Cables run through a robot joint inside a thin tube. This part holds the tube's lower end to the joint's output carrier and keeps the grease in.
- The carrier has a recess 80 mm across. In its floor are a 57 H8 bore, 13.5 mm long, and six M4 threads on a 67 mm circle. Grease stands above the bore.
- Between the floor and the robot's link there are 9 mm for this part and its screw heads.
- The tube's end is 35.05 mm across and ground. It belongs 2 mm below the recess floor, must stand true to the axis and stays in for good.
- A 28 mm bundle of cables enters here, moves as the joint turns and must not chafe.
- The loads are small: the tube's weight and the pull of the cables.
- 2,000 a year.

The part has three jobs on one axis: centre the tube, seal the bore and lead in the cables. All are round, so it is turned from thick-walled C45 tube, drilled and blackened.

The flange is 76 mm across and 4 mm thick. With 4 mm screw heads it takes 8 of the 9 mm. A spigot of 56.97 mm reaches 10 mm into the carrier's bore and centres the part.

Halfway up the spigot, a groove of 53 mm diameter and 3.4 mm width takes an O-ring of 2.5 mm cord. The bore squeezes it to about 2 mm.

The tube is pressed 12 mm deep into a 35 mm hole with 0.05 mm of grip, which is long enough to keep it upright. It stops on a ledge 2 mm above the flange's underside. Below the ledge the hole is 31 mm, and its mouth is rounded to 1 mm for the cables. The ledge's inner edge has a 0.5 mm chamfer, because the tube's chamfered end leaves it bare, and a sharp edge there would chafe the cables.

The model, in build123d:

```python
"""Tube flange, the way up it is fitted: z = 0 is its underside, 4 mm below the recess floor."""

from math import hypot
from build123d import *

EDGE = 0.5  # lead-in and broken edge
MOUTH_R = 1  # where the cables enter
TUBE_END_D = 35
ORING_BORE = 53
HOLLOW_D = 57
TUBE_SCREWS = 6
TUBE_SCREW_R = 33.5
TUBE_BORE_D = 31
TUBE_FLANGE_D, TUBE_FLANGE_T, SPIGOT_L, SPIGOT_PLAY = 76, 4, 10, 0.03  # the spigot is 57 f7
TUBE_SCREW_HOLE_D = 4.5
ORING_GROOVE_W = 3.4
TUBE_STOP = 2


class Radius(float):
    """Marks a corner as rounded; a plain number there is a chamfer."""


ORING_Z = TUBE_FLANGE_T + SPIGOT_L / 2
TUBE_FLANGE_OUTSIDE = [
    (TUBE_FLANGE_D, 0, EDGE), (TUBE_FLANGE_D, TUBE_FLANGE_T, EDGE), (HOLLOW_D - SPIGOT_PLAY, TUBE_FLANGE_T),
    (HOLLOW_D - SPIGOT_PLAY, ORING_Z - ORING_GROOVE_W / 2), (ORING_BORE, ORING_Z - ORING_GROOVE_W / 2),
    (ORING_BORE, ORING_Z + ORING_GROOVE_W / 2), (HOLLOW_D - SPIGOT_PLAY, ORING_Z + ORING_GROOVE_W / 2),
    (HOLLOW_D - SPIGOT_PLAY, TUBE_FLANGE_T + SPIGOT_L, EDGE)]
TUBE_FLANGE_INSIDE = [
    (TUBE_BORE_D, 0, Radius(MOUTH_R)), (TUBE_BORE_D, TUBE_STOP, EDGE), (TUBE_END_D, TUBE_STOP), (TUBE_END_D, TUBE_FLANGE_T + SPIGOT_L, EDGE)]


def chamfered(corners):
    """The points of a closed outline with its chamfers laid in; rounded corners keep their radius."""
    points = []
    for k, (d, z, *edge) in enumerate(corners):
        if not edge or isinstance(edge[0], Radius):
            points.append((d, z, *edge))
            continue
        for to_d, to_z, *_ in (corners[k - 1], corners[(k + 1) % len(corners)]):
            share = edge[0] / hypot((to_d - d) / 2, to_z - z)
            points.append((d + (to_d - d) * share, z + (to_z - z) * share))
    return points


def half_section(outside, inside=None):
    """The half section of a turned piece, in the XZ plane; solid if it has no inside."""
    inside = inside or [(0, outside[0][1]), (0, outside[-1][1])]
    points = chamfered(outside + inside[::-1])
    face = Face(Wire.make_polygon([(d / 2, 0, z) for d, z, *_ in points]))
    for d, z, radius in (point for point in points if len(point) == 3):
        face = face.fillet_2d(radius, [face.vertices().sort_by_distance((d / 2, 0, z))[0]])
    return face


with BuildPart() as flange:
    revolve(half_section(TUBE_FLANGE_OUTSIDE, TUBE_FLANGE_INSIDE), Axis.Z)
    with Locations((0, 0, TUBE_FLANGE_T)), PolarLocations(TUBE_SCREW_R, TUBE_SCREWS):
        Hole(TUBE_SCREW_HOLE_D / 2, TUBE_FLANGE_T)

result = flange.part
```
